Each sprung drive wheel of a small indoor robot needs a fixed part that guides its coil spring and limits the arm's swing both ways. Take the underside of the chassis plate as zero: the plate is 4 mm thick with a 6.6 mm hole above the part, and the arm's spring seat, 5 mm thick with a slot 12.5 mm wide and 21 mm long, lies 75 mm below. The arm swings 6° up and down about an axis 164 mm ahead and 104 mm below, and must end softly on rubber rings 20 mm across, 5 mm thick and 9.7 mm in bore, one on each side of the seat. The spring is 26 mm inside. A kerb under the wheel brings 250 N up through the seat, and a lifted robot hangs about 30 N on the lower ring. Yearly need is 1,000.

One stepped rod can do all three jobs. It is turned from 20 mm free-cutting steel and zinc-plated.

The 20 mm upper part stands inside the 26 mm spring and backs the upper rubber ring. At 6° the seat has risen 18.4 mm at the ring's rim, so the shoulder lies 75 − 18.4 − 5 = 51.6 mm below the plate. Below it a 10 mm pin runs through the seat's slot, with 1.25 mm free on each side and more lengthwise, where the seat swings. Downward the seat moves 18.2 mm, so the pin ends at 75 + 5 + 18.2 + 5 = 103.2 mm. The lower ring sits there, held by a washer and an M5 screw in the pin's end.

An M6 thread in the top takes a screw through the plate. The upper ring has a face of 240 mm², but the seat's slot lies under much of it, and at 6° only about 130 mm² meets steel. The kerb's 250 N on that is about 1.9 MPa on average, and more on one side, because the seat arrives tilted by 6°. Both rings are a light press fit on the pin. The upper one stays put when the arm is off; the lower one is wider than the slot, and must be drawn off before the arm can come down.

CAD program (CadQuery, mm):

```python
"""Spring rod. It hangs from z = 0, guides the spring and carries both rubber stops."""

import math
import cadquery as cq

ARM_T = 5
PLATE_Z = 140
WHEEL_WIDTH = 40
TRACK = 450
WHEEL_INSIDE = (TRACK - WHEEL_WIDTH) / 2
GEAR_FACE = WHEEL_INSIDE - 11
PIVOT_Y, PIVOT_Z, BUMP, DROOP = -82, 36, 6, 6
SEAT_Z = 65
SPRING_AT = (GEAR_FACE - 23, 82)
SPRING_FITTED = PLATE_Z - SEAT_Z
ROD_D = 20
ROD_PIN_D = 10
BUFFER_T = 5


def stop_gap(face_z, angle):
    """How far the face of the spring's seat at that height has moved, at the rim of a rubber stop, once the arm has swung up by the angle."""
    swing = math.radians(angle)
    return round(abs((SPRING_AT[1] + ROD_D / 2 - PIVOT_Y) * math.tan(swing) + (face_z - PIVOT_Z) * (1 / math.cos(swing) - 1)), 1)


BUMP_GAP, DROOP_GAP = stop_gap(SEAT_Z, BUMP), stop_gap(SEAT_Z - ARM_T, -DROOP)
ROD_SHOULDER = SPRING_FITTED - BUMP_GAP - BUFFER_T
ROD_LENGTH = SPRING_FITTED + ARM_T + DROOP_GAP + BUFFER_T
PITCH = {3: 0.5, 4: 0.7, 5: 0.8, 6: 1, 8: 1.25, 10: 1.5}
TAP_DEPTH, DRILL_DEPTH, CHAMFER = 14, 19, 0.5


def blind_hole(d, depth, tap, tap_depth=TAP_DEPTH):
    """A drilled hole that runs down from z = 0 and ends in the drill's point, with its thread at the major diameter."""
    point = d / 2 / math.tan(math.radians(59))
    return (
        cq.Workplane("XZ")
        .polyline([
            (0, 0),
            (tap / 2, 0),
            (tap / 2, -tap_depth),
            (d / 2, -tap_depth),
            (d / 2, -depth),
            (0, -depth - point),
        ])
        .close()
        .revolve(360, (0, 0, 0), (0, 1, 0))
    )


def tapped_hole(d):
    return blind_hole(d - PITCH[d], DRILL_DEPTH, d)


top_hole, end_hole = tapped_hole(6), tapped_hole(5)
pin = cq.Workplane("XY").circle(ROD_PIN_D / 2).extrude(-ROD_LENGTH).faces("<Z").edges().chamfer(CHAMFER)
rod = (
    cq.Workplane("XY")
    .circle(ROD_D / 2)
    .extrude(-ROD_SHOULDER)
    .edges("%CIRCLE")
    .chamfer(CHAMFER)
    .union(pin)
    .cut(top_hole)
    .cut(end_hole.rotate((0, 0, 0), (1, 0, 0), 180).translate((0, 0, -ROD_LENGTH)))
)

result = rod
```
